The outer skin of a left prosthetic hand has to look like a hand, keep splashes out and be changed by a dealer in minutes. Datum: the wrist joint; x toward the fingertips, y toward the thumb.

- It covers a soft inner hand with padded digits. The fingers are about 13.6 mm wide, centred at y 18, 1, -16 and -34, and end near x 156, 155, 153 and 145. The thumb lies over them and ends near x 148.
- The fingers swing 55° and the thumb 41°, the other way. The drive is small, so the skin must stretch easily.
- Behind the wrist it grips a rigid shell, 51 mm across at the joint and 60 x 59 mm at x -62. It must stay put while the wrist turns 90° either way.
- A battery bay on the palm's side starts at x -48 and stays open.
- Sweat, soap and daily rubbing.
- 150 a year, plus spares.

One unbroken skin from fingertips to cuff has no seam to leak, and since only its edge is taped down it rolls off for a new one. I choose silicone, 1.2 mm thick: it stretches with little force and bears soap and sweat.

The cuff is moulded 0.15 mm smaller than the shell on each side, so it lies snug, but as drawn it doesn't stay put. That stretch is only 0.5%: with silicone of 1 N/mm² and a friction of 1 it resists about 0.06 N m, while twisting the cuff through 90° takes about 1.5 N m, so it would slip round the shell. Its edge must therefore be held on the shell by a 10 mm wide strip of double-sided tape made for silicone, all round except at the bay, and renewed with each glove. The cuff then twists with the wrist. Its edge slants from x -66 at the back of the hand to -50 at the palm, and is cut out round the bay. The price is that a far-turned wrist is drawn back by the twisted cuff.

Nails stand 0.35 mm proud. Creases are 0.8 mm wide and only 0.3 mm deep, so 0.9 mm of wall remains under them.

It is pressed on a core between two mould halves that part along each finger. The thumb overhangs the fingers, so extra mould pieces form its web and underside. The core comes out last, and the glove is peeled off it.

The model, in CadQuery:

```python
"""Glove. One skin from the fingertips to the bay. It is rolled on, and rolls off again for a new one.

x and y start at the wrist joint's centre; z points out of the palm, and the wrist's axis lies at z 34."""

import math
import cadquery as cq


def sind(angle):
    return math.sin(math.radians(angle))


def cosd(angle):
    return math.cos(math.radians(angle))


AXIS_Z = 34  # z of the wrist's axis
FOREARM = ((-262, -48, 50.6, 5.5, 90.2, 2.1, 2.1), (-220, -47.5, 50.2, 5.5, 87.5, 2.1, 2.1), (-185, -46, 48.5, 5.5, 82.5, 2.3, 2.1), (-152, -43, 44, 5.5, 76.3, 3, 2.1),
           (-115, -37.5, 39.5, 5.5, 71.7, 3.3, 2.1), (-85, -32.5, 35.5, 5.5, 68.2, 3.6, 2), (-62, -28, 32, 6, 65.2, 3.8, 2), (-46, -26.5, 30, 6, 62.8, 3.4, 2),
           (-28, -27, 29.5, 6.5, 62, 2.3, 2), (-15, -27, 28, 7, 61.5, 2, 2), (-3, -25.6, 25.6, 8.4, 59.6, 2, 2), (16, -25.5, 25.5, 8.5, 59.5, 2, 2))
PALM = ((3, -26.4, 26.4, 7.6, 60.4, 2, 2), (13, -26.5, 26.4, 7.6, 60.4, 2, 2), (23, -31, 25.3, 7.5, 59.3, 2.2, 2.2), (36, -35, 25.3, 6, 57, 2.4, 2.6), (56, -38.5, 25.4, 3.5, 52.5, 2.4, 2.9),
        (74, -41.5, 25.5, 1.5, 47, 2.2, 3), (86, -42, 26, 1.5, 42.5, 2.1, 3), (95, -40.5, 25.5, 4.5, 37.5, 2.2, 2.8), (101, -36, 24, 8.5, 31.5, 2.3, 2.5))
PALM_DOME = 5
INDEX = ((68, 12, 19, 6, 9), (88, 17, 17, 8, 13.5), (104, 18.2, 17.5, 8, 11.3), (122, 18.3, 20.5, 8, 9.6), (137, 17.8, 31.5, 7.5, 8.2), (147, 16.9, 44, 7.2, 7.3), (151, 16.2, 51, 6.9, 6.6))
MIDDLE = ((68, -1, 18, 6, 9), (88, 0.2, 15, 7.7, 14.8), (104, 1, 16.5, 7.8, 11.5), (122, 1.1, 19.5, 8, 9.8), (136, 0.6, 30.5, 7.7, 8.3), (145, -0.2, 43.5, 7.4, 7.4), (149, -0.6, 51, 7.1, 6.7))
RING = ((68, -15, 18, 6, 9), (87, -16, 15.5, 7.6, 14.3), (102, -16.1, 17.5, 8, 11.3), (120, -16.2, 20, 8.1, 9.4), (135, -16.3, 28, 7.6, 8), (144, -16, 37.5, 7.1, 7.1), (148, -15.6, 43, 6.7, 6.4))
LITTLE = ((66, -29, 22, 6, 8), (84, -32.6, 20, 8, 12.5), (98, -33.9, 20, 8.4, 10.3), (113, -34.5, 21.5, 8, 8.6), (127, -34, 26, 7.5, 7.5), (135, -32.5, 31, 7, 6.7), (139.5, -31.2, 34.5, 6.5, 6.1))
THUMB = ((17, 1, 37, 15, 15), (32, 2, 40.5, 20.5, 19), (50, 3, 45.5, 23.5, 21.5), (65, 5.5, 50.5, 23, 21.5), (76, 9.6, 55, 21.6, 19), (88, 12, 59, 15.5, 14.5),
         (100, 12.4, 62, 12, 11.3), (112, 12, 63.5, 11.3, 10.3), (127, 10.5, 63, 10.4, 9.2), (141.5, 9.7, 61, 8.7, 7.2))
DIGIT_FULL = 2.2
GLOVE_WALL = 1.2
THENAR_BLEND = 11
CREASE_WIDE, CREASE_DEEP = 0.8, 0.3
CREASES = {INDEX: (122, 140), MIDDLE: (121, 139), RING: (120, 137), LITTLE: (120, 132)}  # x of each digit's joints
NAIL_PROUD = 0.35
WRIST_CREASES = (-1, 13)  # x
PALM_LINES = (((93, -10), (82, -16.5), (70, -20.7), (58, -20.6), (47, -16.7)), ((93, -16), (89.5, -23), (88.3, -31)))  # x, y
CUFF_EDGE = ((-66, 0), (-63, 36), (-53, 60), (-50, 70))  # x, z
CUFF_STRETCH = 0.15  # the cuff is cast so much smaller than the shell, a side
CUFF = tuple((x, *(round(v + way * (GLOVE_WALL - CUFF_STRETCH), 2) for v, way in zip(row, (-1, 1, -1, 1))), *row[4:]) for x, *row in FOREARM if -90 < x < 0)
BAY = cq.Location((-100, 1, 72.9), (0, 6.7, 0))  # the middle of the flange's top
FLANGE = (105, 44, 2.5)
FLANGE_CORNER = 6


def eased(rows, steps):
    """Rows at even steps along the first column, on curves that pass through the given ones and never overshoot them."""
    rates = [[(v - u) / (b[0] - a[0]) for u, v in zip(a, b)] for a, b in zip(rows, rows[1:])]
    slopes = [rates[0], *([2 * p * q / (p + q) if p * q > 0 else 0 for p, q in zip(a, b)] for a, b in zip(rates, rates[1:])), rates[-1]]
    out = []
    for i in range(steps + 1):
        s = rows[0][0] + (rows[-1][0] - rows[0][0]) * i / steps
        k = min(sum(r[0] <= s for r in rows), len(rows) - 1) - 1
        h = rows[k + 1][0] - rows[k][0]
        t = (s - rows[k][0]) / h
        out.append([(1 + 2 * t) * (1 - t) ** 2 * a + t * (1 - t) ** 2 * h * p + t * t * (3 - 2 * t) * b + t * t * (t - 1) * h * q
                    for a, b, p, q in zip(rows[k], rows[k + 1], slopes[k], slopes[k + 1])])
    return out


def oval_points(plane, wide, high, full_above=2, full_below=2):
    """Twenty points round a section of these half sizes. Fullness 2 is an ellipse, 4 nearly square."""
    points = []
    for k in range(20):
        u, v = sind(18 * k), -cosd(18 * k)
        n = full_above if v > 0 else full_below
        r = (abs(u) ** n + abs(v) ** n) ** (-1 / n)
        points.append(plane.toWorldCoords((wide * r * u, high * r * v)))
    return points


def closed(points):
    return cq.Wire.assembleEdges([cq.Edge.makeSpline(points, periodic=True, parameters=list(range(len(points) + 1)))])


def oval(*sizes):
    return closed(oval_points(*sizes))


def domed(plane, wide, high, depth, *full):
    """The sections that close a body beyond this plane."""
    return [oval(cq.Plane(plane.origin + plane.zDir * (depth * sind(a)), plane.xDir, plane.zDir), wide * cosd(a), high * cosd(a), *full)
            for a in (20, 38, 54, 68, 78, 86)]


def ovals(rows, wall, step):
    """Plane, half sizes and fullness of the sections through rows (x, y0, y1, z0, z1, fullness above, below); with a wall, of the room inside."""
    fine, sizes = eased(rows, max(20, round((rows[-1][0] - rows[0][0]) / step))), []
    for k, row in enumerate(fine):
        a, b = fine[max(k - 1, 0)], fine[min(k + 1, len(fine) - 1)]
        y0, y1, z0, z1 = (row[i] + (1 if i % 2 else -1) * wall * math.hypot(1, (b[i] - a[i]) / (b[0] - a[0])) for i in range(1, 5))
        sizes.append((cq.Plane((row[0], (y0 + y1) / 2, (z0 + z1) / 2), (0, 1, 0), (1, 0, 0)), (y1 - y0) / 2, (z1 - z0) / 2, *row[5:]))
    return sizes


def trunk(rows, wall=0.0, dome=0.0, step=8):
    """A smooth solid along x through these rows."""
    sizes = ovals(rows, wall, step)
    return cq.Solid.makeLoft([oval(*size) for size in sizes] + (domed(*sizes[-1][:3], dome - wall, *sizes[-1][3:]) if dome else []))


def stations(rows):
    """Planes square to a digit's centre line, each with the digit's half width and half height there."""
    run = [0]
    for a, b in zip(rows, rows[1:]):
        run.append(run[-1] + math.dist(a[:3], b[:3]))
    fine = eased([(s, *r) for s, r in zip(run, rows)], round(run[-1] / 5))
    out = []
    for k, row in enumerate(fine):
        way = cq.Vector(*fine[min(k + 2, len(fine) - 1)][1:4]) - cq.Vector(*fine[max(k - 2, 0)][1:4])
        out.append((cq.Plane(cq.Vector(*row[1:4]), cq.Vector(0, 0, 1).cross(way), way), *row[4:]))
    return out


def station(rows, x):
    return min(stations(rows), key=lambda s: abs(s[0].origin.x - x))


def digit(rows, wall=0.0):
    """A finger or thumb through rows (x, y, z, half width, half height), with a round tip."""
    places = stations(rows)
    sections = [oval(plane, wide - wall, high - wall, DIGIT_FULL, DIGIT_FULL) for plane, wide, high in places]
    plane, wide, high = places[-1]
    return cq.Solid.makeLoft(sections + domed(plane, wide - wall, high - wall, high - wall + 0.5, DIGIT_FULL, DIGIT_FULL))


def prism(points, reach=80):
    """All that lies behind an outline of x, z points, seen from the side."""
    return cq.Workplane("XZ").polyline(points).close().extrude(reach, both=True)


def block(x0, x1, y0, y1, z0, z1):
    return cq.Solid.makeBox(x1 - x0, y1 - y0, z1 - z0, cq.Vector(x0, y0, z0))


def rounded(length, width, corner):
    return cq.Sketch().rect(length, width).vertices().fillet(corner)


FINGERS = (INDEX, MIDDLE, RING, LITTLE)


def hand_form(wall=0.0):
    """Cuff, palm and thumb, blended at the ball of the thumb."""
    palm, thumb = trunk(CUFF + PALM, wall, PALM_DOME, 5), digit(THUMB, wall)
    both = palm.fuse(thumb)
    own_edges = cq.Compound.makeCompound(palm.Edges() + thumb.Edges())
    seam = [e for e in both.Edges() if cq.Vertex.makeVertex(*e.positionAt(0.5).toTuple()).distance(own_edges) > 0.01]
    return both.fillet(THENAR_BLEND + wall, seam).Solids()[0]


def skin_marks(rows, back):
    """A digit's nail, and the creases on the inside of its joints. back: 1 if its back looks up, -1 if down."""
    plane, wide, high = stations(rows)[-1]
    nail = (
        cq.Workplane(cq.Plane(plane.toWorldCoords((0, back * high / 3, -0.42 * wide)), plane.zDir, plane.yDir * back))
        .placeSketch(rounded(1.75 * wide, 1.3 * wide, 0.55 * wide))
        .extrude(high + 3)
        .intersect(cq.Workplane(obj=digit(rows, -NAIL_PROUD)))
    )
    creases = []
    for x in CREASES.get(rows, ()):
        plane, wide, high = station(rows, x)
        crease = (
            cq.Workplane(plane)
            .workplane(offset=1)
            .moveTo(0, -back * (1 + high))
            .rect(3 * wide, 2 * high)
            .extrude(CREASE_WIDE)
            .cut(cq.Workplane(obj=digit(rows, CREASE_DEEP)))
        )
        creases.append(crease.val())
    return nail.val(), creases


def marked(rows, back):
    nail, creases = skin_marks(rows, back)
    return digit(rows).fuse(nail).cut(*creases)


def skin_between(outside, inside):
    """The wall between two forms, one within the other, that both end in one flat face at the cuff."""
    (outer_end, *outer), (inner_end, *inner) = (sorted(form.Faces(), key=lambda f: f.Center().x) for form in (outside, inside))
    rim = cq.Face.makeFromWires(outer_end.outerWire(), [inner_end.outerWire()])
    return cq.Solid.makeSolid(cq.Shell.makeShell([*outer, *inner, rim]))


def palm_creases():
    """The creases across the wrist and the lines of the palm."""
    walls = [block(x, x + CREASE_WIDE, -40, 40, AXIS_Z + 5, 70) for x in WRIST_CREASES]
    for line in PALM_LINES:
        path = cq.Edge.makeSpline([cq.Vector(x, y, 0) for x, y in line])
        left, right = [], []
        for k in range(25):
            point, way = path.positionAt(k / 24), path.tangentAt(k / 24)
            left.append((point.x - way.y * CREASE_WIDE / 2, point.y + way.x * CREASE_WIDE / 2))
            right.append((point.x + way.y * CREASE_WIDE / 2, point.y - way.x * CREASE_WIDE / 2))
        wall = (
            cq.Workplane("XY", origin=(0, 0, AXIS_Z))
            .spline(left)
            .lineTo(*right[-1])
            .spline(right[-2::-1], includeCurrent=True)
            .close()
            .extrude(26)
        )
        walls.append(wall.val())
    floor = hand_form(CREASE_DEEP)
    return [wall.cut(floor) for wall in walls]


def glove_outside():
    return hand_form().cut(*palm_creases()).fuse(skin_marks(THUMB, 1)[0], *(marked(rows, -1) for rows in FINGERS))


def hand_room(wall):
    """What lies this far under the skin."""
    return hand_form(wall).fuse(*(digit(rows, wall) for rows in FINGERS))


def pedestal(grown=0.0):
    """The flat seat that the shell raises for the bay's flange."""
    return (
        cq.Workplane(cq.Plane(BAY))
        .workplane(offset=-FLANGE[2])
        .placeSketch(rounded(FLANGE[0] - 0.6 + 2 * grown, FLANGE[1] - 0.6 + 2 * grown, FLANGE_CORNER - 0.3 + grown))
        .extrude(-9)
    )


def cuff_trim():
    """What is cut off the cuff, at the bay."""
    start = CUFF[0][0] - 1
    return [prism((*CUFF_EDGE, (start, CUFF_EDGE[-1][1]), (start, 0))), pedestal(0.4)]


glove = cq.Workplane(obj=skin_between(glove_outside(), hand_room(GLOVE_WALL)))
for trim in cuff_trim():
    glove = glove.cut(trim)

result = glove
```
